Two wooden bearers carry a belt-driven machine's motor, and they rest on a rail at each side. This is the left one, on the belt side. Lengths are from its front end, depths from its top face.

- Legs: it fills the 650 mm between the edges of two steel-angle legs, 4 mm thick, flush with their outer faces.
- Bearers: 80 mm wide. They slide along the top with their centres anywhere from 210 to 540 mm, to tension the belt.
- Clamps: a 10 mm hook bolt per bearer passes 5 mm outside the rail and catches an edge 25 to 50 mm below the top, with 2.5 kN.
- Switch box: stands on the top, with M6 threads in its base, 20 mm from the outer face at 592 and 628 mm.
- Load: belt pull up to 600 N, upward, anywhere along the slide.
- 600 a year, for a damp yard.

The bearers need a flat top that is free along the slide, and the hooks need an edge to catch. Steel angle, 35 × 35 × 4 mm, gives both: one flange lies level under the wood and the other hangs at the outer face. The hooks grip its lower edge at any position, so the slide needs no slots.

With 600 N at mid-length and free ends, the stress is 600 × 650 / 4 / 1,180 = 83 MPa. S235 carries that, and the welded ends lower it.

The rail is sawn square at 650 mm and butt-welded between the legs. Two 6.6 mm holes in the level flange let the switch box be screwed on from below. Bare S235 would rust in a damp yard, so the rail is painted after welding, together with the legs.

The part in OpenSCAD (millimetres):

```openscad
// Left side rail, drawn standing on its front end: z runs along it from there, y down from the top face, x inward from the outer face.

$fn = 96;
eps = 0.01;

HALF_W = 245;
LENGTH = 720;
ANGLE = 35;
ANGLE_T = 4;
CLEAR_6 = 6.6;  // clearance holes
BOX_Y = 645;
BOX_SCREWS = [-18, 18];
BOX_SCREW_X = -HALF_W + 20;  // screws from below
length = LENGTH - 2 * ANGLE;
holes_x = [for (y = BOX_SCREWS) [HALF_W + BOX_SCREW_X, BOX_Y + y - ANGLE]];
size = ANGLE;
wall = ANGLE_T;

module bar() {
    linear_extrude(length)
        polygon([[0, 0], [size, 0], [size, wall], [wall, wall], [wall, size], [0, size]]);
}

module holes() {
    for (p = holes_x)
        translate([p[0], wall / 2, p[1]])
            rotate([90, 0, 0])
                cylinder(d = CLEAR_6, h = wall + 2 * eps, center = true);
}

difference() {
    bar();
    holes();
}
```
